A reagent bottle needs its contents and hazard text on the outside.

- Surface: a glass cylinder 60 mm in diameter, straight from 5 to 80 mm above the bench.
- Text area: at least 60 mm round the bottle by 30 mm high.
- At least half the girth stays clear, so that the powder level can be seen.
- The bottle passes through a 68 mm square carton cell.
- Hands rub it, and it is wiped with water or 70% ethanol at 5 to 40 °C.
- It goes on after the bottle has been filled and closed, so no heat may be used.
- Quantity: 1,000,000 a year, applied by machine.

Applying it cold to a closed bottle points to a self-adhesive label, supplied on a roll and wiped on. Paper stock 0.15 mm thick would bend easily round a 30 mm radius and add next to nothing to the width in the carton. But bare paper soaks up water and 70% ethanol, and then rubs away with its text. So the stock is white polypropylene film 0.08 mm thick (`LABEL_T`), which soaks up neither and bends at least as easily.

The blank is 70 x 35 mm, which leaves a margin of 5 mm at each end and 2.5 mm above and below the smallest text area. Wrapped on the glass, 70 mm covers 133 degrees, so 63% of the girth stays clear. Its height fits well within the straight part of the body, so it bends one way only and does not wrinkle.

The corners are rounded to 1.5 mm, because a sharp corner is the first place to lift under a thumb or a wet cloth. A die cuts the outline on the roll. Whether print and adhesive stand repeated wiping with ethanol is still to be tested.

The part in build123d (millimetres):

```python
"""Label, as wrapped on the bottle. The origin is on the bottle's axis at the label's mid-height, 46 mm above the bench."""

from math import degrees
from build123d import *

BODY_R = 30
LABEL_H = 35
LABEL_CORNER = 1.5
LABEL_L = 70
LABEL_T = 0.08  # white polypropylene film, which soaks up neither water nor ethanol
ADHESIVE = 0.02
LABEL_R = BODY_R + ADHESIVE
LABEL_ARC = degrees(LABEL_L / (LABEL_R + LABEL_T / 2))

with BuildPart() as label:
    with BuildSketch(Plane.XZ), Locations((LABEL_R + LABEL_T / 2, 0)):
        Rectangle(LABEL_T, LABEL_H)
    revolve(revolution_arc=LABEL_ARC)
    fillet(label.edges().sort_by(SortBy.LENGTH)[:4], LABEL_CORNER)

result = label.part
```
